- Holds the line that an underwater vehicle pays out as it backs away from a peg.
- Capacity: at least 10 m of 1 mm line, wound back by hand.
- Axle: a shoulder screw, 8 mm in diameter and 20 mm long, standing on a flat bracket face. Its head is 13 mm across.
- Drag: a foam washer of 8 x 13 mm, 6 thick when free, sits under that head. It must be squeezed to 4 mm and press on the reel.
- The bracket's jaw lies 59 mm above the axis. The line leaves upward.
- Pool water to 10 m; no grease.
- One needed a year.

The drag depends on one length: from the bracket's face to the seat of the foam. The reel puts that seat at 16 mm, in a recess 14.5 mm across, so the 20 mm shoulder leaves exactly 4 mm for the washer.

On the bracket's side only a 14 mm boss touches, and it stands 1 mm proud, so the flange does not rub. The bore of 8.3 turns freely on the wet axle.

The core is 38 mm and the flanges 60 mm across, with 12.6 mm between them. That takes about 130 turns averaging 154 mm, or 20 m if wound neatly. Ten metres fill half of it, which allows for careless winding.

It is sintered in PA12 as one piece, flanges and all. Rings of holes pass through core and flanges.

The part in CadQuery (millimetres):

```python
"""Reel."""

import cadquery as cq

AXLE_D = 8
AXLE_L = 20
REEL_D = 60
DRAG_D = 13
DRAG_GAP = 4

r, end = REEL_D / 2, AXLE_L - 0.4

body = (
    cq.Workplane("XZ")
    .moveTo(AXLE_D / 2 + 0.15, 0)
    .lineTo(7, 0)
    .lineTo(7, 1)
    .lineTo(r, 1)
    .lineTo(r, 4)
    .lineTo(19, 4)
    .lineTo(19, end - 3)
    .lineTo(r, end - 3)
    .lineTo(r, end + 1)
    .tangentArcPoint((r - 1, end + 2), relative=False)
    .lineTo(r - 4, end + 2)
    .lineTo(r - 4, end)
    .lineTo(AXLE_D / 2 + 0.15, end)
    .close()
    .revolve(360, (0, 0, 0), (0, 1, 0))
)

drag = (
    cq.Workplane("XY", origin=(0, 0, AXLE_L - DRAG_GAP))
    .circle((DRAG_D + 1.5) / 2)
    .extrude(DRAG_GAP)
)
inner_holes = cq.Workplane("XY").polarArray(12.5, 0, 360, 6).circle(4).extrude(AXLE_L)
outer_holes = cq.Workplane("XY").polarArray(22.8, 0, 360, 12).circle(2.3).extrude(AXLE_L)

result = body.cut(drag).cut(inner_holes).cut(outer_holes)
```
